We need a piece that carries two TO-220 devices inside a small power supply and passes their heat, 0.2 W and 0.8 W, into a steel front wall. 1,000 a year.

Datum: x from midway between the two wall screws, y back from the wall's inner face, z up from the circuit board.

- Wall screws, M3, at x ±32, z 27.4, reaching 6.5 mm in.
- Two pillars at x ±33, y 5, tops at z 12, each with an M3 stud 6 mm long.
- Device screws, M3, at x -24.5 and 7.5, z 22.7, entering from behind and reaching 7.75 mm in.
- Device legs enter the board at y 12.95, 2.7 mm behind the cooling face. A 0.25 mm pad goes under each device.
- An insulating bush, 3.6 mm across, passes each 3.7 mm tab hole and reaches 1.45 mm past the pad.

The tabs are live and get a 500 V test. Stay within x -39 to 46 and below z 38.

The leg position sets the thickness: 12.95 - 2.7 - 0.25 = 10 mm from wall to pad. A solid bar fills that space, so I saw it from 20 x 10 mm flat 6063-T6, which conducts well and needs no tooling. Across 10 mm, through the 10 x 13.5 mm where tab and bar overlap, 0.8 W costs about 0.3 K.

The bar is 74 mm long, which leaves 2.5 mm of metal outside each pillar thread. With its underside at z 12, the 20 mm height leaves 3.1 mm above the wall-screw holes.

The four cross holes are M3 and go right through, which is easy to drill and tap. The two device holes are opened to 4.5 mm for the first 2 mm. That gives the bush room and keeps the bar's edge 0.4 mm outside the tab's hole. The screws still hold in 5.75 mm of thread.

The pillar holes are tapped 8 mm deep from below for the 6 mm studs, and end 5.9 mm short of the wall-screw holes.

The model, in build123d:

```python
"""Heat bracket. The origin is the bar's centre, at x 0, y 5, z 22 from the brief's datum.

The places of screws and devices are first given in the power supply's own x and z, which are 4.5 and 6.6 more than the brief's.
"""

from build123d import *

m3 = 3
front_xs, front_z = (-27.5, 36.5), 34
standoff_h = 5
board_t = 1.6
board_z = standoff_h + board_t
bracket_len, bracket_d, bracket_h = 74, 10, 20
pillar_h = 12
pillar_span = 66
pillar_tap = 8
bracket_x = sum(front_xs) / 2
bracket_z = board_z + pillar_h + bracket_h / 2
mosfet_x, diode_x, device_z = -20, 12, 29.3
bush_room = (4.5, 2)
wall_holes, device_holes = ([(x - bracket_x, z - bracket_z) for x in xs] for xs, z in ((front_xs, front_z), ((mosfet_x, diode_x), device_z)))

with BuildPart() as bracket:
    Box(bracket_len, bracket_d, bracket_h)
    with Locations(Plane.XZ), Locations(*wall_holes):
        Hole(m3 / 2)
    with Locations(*[Pos(x, bracket_d / 2, z) * Rot(X=-90) for x, z in device_holes]):
        CounterBoreHole(m3 / 2, bush_room[0] / 2, bush_room[1])
    with Locations(-Plane.XY.offset(-bracket_h / 2)), GridLocations(pillar_span, 0, 2, 1):
        Hole(m3 / 2, pillar_tap)

result = bracket.part
```
